- Fixes a slider to one run of an endless belt, inside a narrow channel. Datum: the middle of the belt's width, on the slider's flat back; x along the belt, y across it; mm.
- Belt: GT2, 6 wide, 2 pitch, its 0.6 thick back against the slider and its teeth facing away.
- Slider: 36 long, with two M3 clearance holes at x = ±5.5, y = 6. The screws come through it from the far side, where the only tool access is, and reach 5 past its back.
- Channel walls at y = -4.5 and 10.5. The belt's other run is 12 from the slider's back. On the wall at y = 10.5 stand two M3 screw heads, 3 high, which the clamp must pass at one end of its travel; they begin 5.4 from the slider's back.
- Pull along the belt: up to 25 N, both ways, without slip.
- 1,000 a year.

Since only the slider's side can be reached, the clamp must be its own nut. Both holes are tapped M3 through 3.5 mm of 6061, seven turns of thread.

Friction alone could creep, so the jaw has nine grooves at the belt's 2 mm pitch, 0.75 mm deep. At 25 N each tooth carries under 3 N. The grooves run out at one edge, so the cutter can enter from the side, and stop short of the screws.

The screws sit beside the belt and would tilt a flat plate. A heel, 1.5 mm wide along the far edge, stands 0.5 mm high and rests on the slider. The jaw then lies parallel when it squeezes the 0.6 mm belt by 0.1 mm. The heel doesn't stop it there: the belt bears about a third of the screws' pull, so turning them harder tips the jaw further into it. The torque that leaves the jaw parallel is still to be found on a first clamp.

The block is 19 × 13.5 mm and clears the channel by 1 and 0.5 mm. Its far face lies 0.5 + 3.5 = 4 mm from the slider's back and the screws' tips 5 mm, so they pass the two screw heads, at 5.4 mm, with 1.4 and 0.4 mm to spare. At this number, milling from bar needs no tooling.

CAD program (CadQuery, mm):

```python
"""Y belt clamp. z = 0 is the jaw, 0.5 short of the slider's back, and z points toward the slider."""

import cadquery as cq

BELT_W = 6
BELT_T = 0.6
BELT_PITCH = 2
CLAMP_L, CLAMP_T, CLAMP_EDGES, CLAMP_HEEL, CLAMP_OFFSET, CLAMP_PITCH, CLAMP_GROOVE = 19, 3.5, (-3.5, 10), 1.5, 6, 11, 1
CLAMP_GAP = BELT_T - 0.1  # the heel's height: the jaw squeezes the belt's back


def span(pair):
    return pair[1] - pair[0]


CLAMP_HOLES = [(i * CLAMP_PITCH / 2, CLAMP_OFFSET) for i in (-1, 1)]
CLAMP_GROOVES = [(k - 4) * BELT_PITCH for k in range(9)]
GROOVE_DEEP, GROOVE_END = 0.75, BELT_W / 2 + 0.2
hole = 3

body = cq.Workplane("XY", origin=(0, CLAMP_EDGES[0], -CLAMP_T)).box(
    CLAMP_L, span(CLAMP_EDGES), CLAMP_T, centered=(True, False, False)
)
heel = cq.Workplane("XY", origin=(0, CLAMP_EDGES[1] - CLAMP_HEEL, 0)).box(
    CLAMP_L, CLAMP_HEEL, CLAMP_GAP, centered=(True, False, False)
)
grooves = (
    cq.Workplane("XY")
    .pushPoints([(x, GROOVE_END - BELT_W) for x in CLAMP_GROOVES])
    .slot2D(2 * BELT_W + CLAMP_GROOVE, CLAMP_GROOVE, 90)
    .extrude(-GROOVE_DEEP)
)
holes = cq.Workplane("XY").pushPoints(CLAMP_HOLES).circle(hole / 2).extrude(-CLAMP_T)

result = body.union(heel).cut(grooves).cut(holes)
```
